Design the cheek that holds an FPV camera in the nose of a quadcopter. One stands on each side of the camera, upright and lengthwise, so we need 24,000 a year, preferably of one shape.

Heights are from the ground, x from the aircraft's centre toward the tail. The cheek stands between a deck, upper face at 6.65 mm, and a top plate, lower face at 31.65 mm. Both are 2.5 mm thick, and nothing may stand out beyond their far faces. They have slots 4.6 mm long and 2.65 mm wide with 0.8 mm corner radii, centred at x = −74 and −50 in the deck, and at −66.5 and −40.5 in the top plate. Their middles lie 10.75 mm to either side of the aircraft's middle line. Behind each cheek a standoff of 5.5 mm diameter stands at x = −33.5, 9.5 mm from that line, and an arm's root reaches forward to about x = −39.5, up to height 11.65.

The camera weighs 10 g, is 19 mm wide and takes one M2 screw from each side, at x = −75 and height 20. The pilot sets its tilt by hand, and the clamped screws must hold it. Level, the lens reaches x = −94. Shield its sides from knocks. Wires run behind the camera.

A flat plate does the whole job, so I rout it from 2.5 mm phenolic laminate, which fits the 2.65 mm slots if the sheet is no thicker than 2.55 mm: two such plates with the 19 mm camera between them measure 24.1 mm, and the slots' outer walls lie 24.15 mm apart. Common sheet varies by about 0.2 mm, so the order must state that limit. Both faces are alike, and the same piece serves left and right.

Four tabs, 3 mm long, stand in the slots and clear their rounded corners. They are 2.3 mm high and stop 0.2 mm short of the far faces. A round relief of 0.8 mm radius on each side of a tab's root lets the plate's edge seat flat, where the cutter would otherwise leave a fillet. Behind the rear top tab, though, a round relief alone would leave a point only 0.4 mm wide at the plate's corner, which would chip. That relief therefore runs out through the back edge, 0.8 mm deep; the edge ahead of the tab still seats.

The camera screw has a plain 2.2 mm hole. Tightened, it presses the plate against the camera, and friction holds the tilt: 100 N on each side gives about 60 N·mm, against 1 N·mm from the camera's weight.

The front edge reaches x = −88 beside the lens. The last 6 mm of a level lens stay exposed. Below height 18 the edge steps back to x = −82, and there 12 mm of the lens's lower side are exposed. A large window behind the camera saves mass and gives access to the wires.

The model, in CadQuery:

```python
"""Camera plate. Drawn flat: its x and y are the frame's x and z."""

import math
import cadquery as cq

PLATE = 2.5
BODY_H = 25  # between deck and top plate
BUTTON_HEAD = 1.65  # the aircraft stands on the M3 button heads under its belly
M2_CLEAR = 2.2
Z_UNDER = BUTTON_HEAD
Z_DECK = Z_UNDER + PLATE
Z_ARM = Z_DECK + PLATE
Z_TOP = Z_ARM + BODY_H
CUT_R = 0.8  # least inside radius of the routed plates
PIVOT_X = -75
PIVOT_Z = 20
TOP_TABS = (-66.5, -40.5)
DECK_TABS = (-74, -50)
TAB_L = 3
CHEEK_FRONT = [(-81.5, Z_TOP, 6), (-88.5, 25, 8), (-88, 18.5, 1.5), (-81.5, 15, 1.2), (-84.5, 9.5, 1.5), (-82, Z_ARM, 0)]
RELIEF_X = TOP_TABS[1] + TAB_L / 2 + CUT_R  # behind the rear top tab, where the relief runs out through the back edge
CHEEK_BACK = [(-44.5, Z_ARM, 0), (-43, 13.5, 2), (-37, 17, 2), (-37, Z_TOP - CUT_R, 0), (RELIEF_X, Z_TOP - CUT_R, 0), (RELIEF_X, Z_TOP, 0)]
CHEEK_WINDOW = [(-64, 27.5, 2), (-64, 11, 2), (-54, 11, 2), (-43, 21, 2), (-43, 27.5, 2)]


def outline(corners):
    """A closed profile through the corners (x, y, radius), each rounded by its radius."""
    points, rounds = [cq.Vector(x, y, 0) for x, y, _ in corners], []
    for k, (at, corner) in enumerate(zip(points, corners)):
        back, on = (points[k - 1] - at), (points[(k + 1) % len(points)] - at)
        half = back.getAngle(on) / 2
        rounds.append([at, back.normalized(), on.normalized(), half, corner[2] / math.tan(half) if half < 1.55 else 0])
    for a, b in zip(rounds, rounds[1:] + rounds[:1]):  # two rounds share a short side
        if (share := (a[4] + b[4]) / ((a[0] - b[0]).Length - 0.05)) > 1:
            a[4], b[4] = a[4] / share, b[4] / share
    path = cq.Workplane("XY")
    for k, (at, back, on, half, cut) in enumerate(rounds):
        start = at + back * cut
        path = path.lineTo(start.x, start.y) if k else path.moveTo(start.x, start.y)
        if cut:
            middle = at + (back + on).normalized() * (cut * (1 - math.sin(half)) / math.cos(half))
            path = path.threePointArc(middle, at + on * cut)
    return path.close()


plate = outline(CHEEK_FRONT + CHEEK_BACK).extrude(PLATE)

for places, edge, way in ((TOP_TABS, Z_TOP, 1), (DECK_TABS, Z_ARM, -1)):
    # cutter relief at the tab's root
    reliefs = (
        cq.Workplane("XY")
        .pushPoints([(x + side * (TAB_L / 2 + CUT_R), edge) for x in places for side in (1, -1)])
        .circle(CUT_R)
        .extrude(PLATE)
    )
    tabs = (
        cq.Workplane("XY")
        .pushPoints([(x, edge + way * (PLATE - 0.2) / 2) for x in places])
        .rect(TAB_L, PLATE - 0.2)
        .extrude(PLATE)
    )
    plate = plate.cut(reliefs).union(tabs)

plate = plate.cut(outline(CHEEK_WINDOW).extrude(PLATE))
plate = plate.cut(cq.Workplane("XY").center(PIVOT_X, PIVOT_Z).circle(M2_CLEAR / 2).extrude(PLATE))

result = plate
```
